Job: anchor the tension link of an over-centre latch that holds a drone's folding arm open. We need 1,800 a year, six per aircraft.

The pin lies across a lug 25 mm high, in a reamed 12 mm bore. A slot 13 mm wide splits the lug in the middle, which leaves 6 mm of metal at each side. The link is an M5 socket screw that crosses the pin at mid-length, square to it. It must slide freely, by about 1.4 mm in all.

A stack of disc springs, 12 mm outside and 5.2 mm in bore, sits on the link between its head and the pin, inside the slot. The end springs bear on head and pin with the edge of their bore, not with their rim. Shut, the stack presses on the pin with 0.9 kN. When the latch is opened, link and pin swing together by 23.6°. The latch is worked by hand several times a day, in dust and spray.

Springs can't press evenly on a round pin, so this one gets a flat, milled 4.5 mm from its axis. It is 13 mm long, as wide as the slot, and about 7.9 mm across. The ends stay round and turn in the lug.

The pin is turned from 420 stainless and hardened, because it carries 0.9 kN when shut and turns with grit about. At 11.96 mm it has 0.04 mm of play in its bore. It is 25 mm long, flush with the lug, with 0.4 mm chamfers.

A 5.2 mm cross hole lets the M5 link slide. It also weakens the middle, where bending is greatest: 450 N from each side on a lever of about 7.7 mm (9.5 mm out to the middle of the lug's metal, less 1.8 mm to where half the springs' load acts) gives 3.5 N m. I estimate well under 100 MPa there, little for this steel.

CAD program (CadQuery, mm):

```python
"""Latch pin. The link slides through it, and its springs bear on the flat."""

import cadquery as cq

PIN_PLAY = 0.04
LATCH_H = 25
ROOT_SLOT = 13
LINK_WAY = 5.2
LINK_PIN_D = 12
LINK_PIN_FLAT = 4.5


def cross_pin(d, length, hole):
    way = cq.Workplane("YZ").circle(hole / 2).extrude(d, both=True)
    return (
        cq.Workplane("XY")
        .circle((d - PIN_PLAY) / 2)
        .extrude(length / 2, both=True)
        .edges("%CIRCLE and (>Z or <Z)")
        .chamfer(0.4)
        .cut(way)
    )


flat = (
    cq.Workplane("XY")
    .box(LINK_PIN_D - LINK_PIN_FLAT, 2 * LINK_PIN_D, ROOT_SLOT, centered=(False, True, True))
    .translate((-LINK_PIN_D, 0, 0))
)

result = cross_pin(LINK_PIN_D, LATCH_H, LINK_WAY).cut(flat)
```
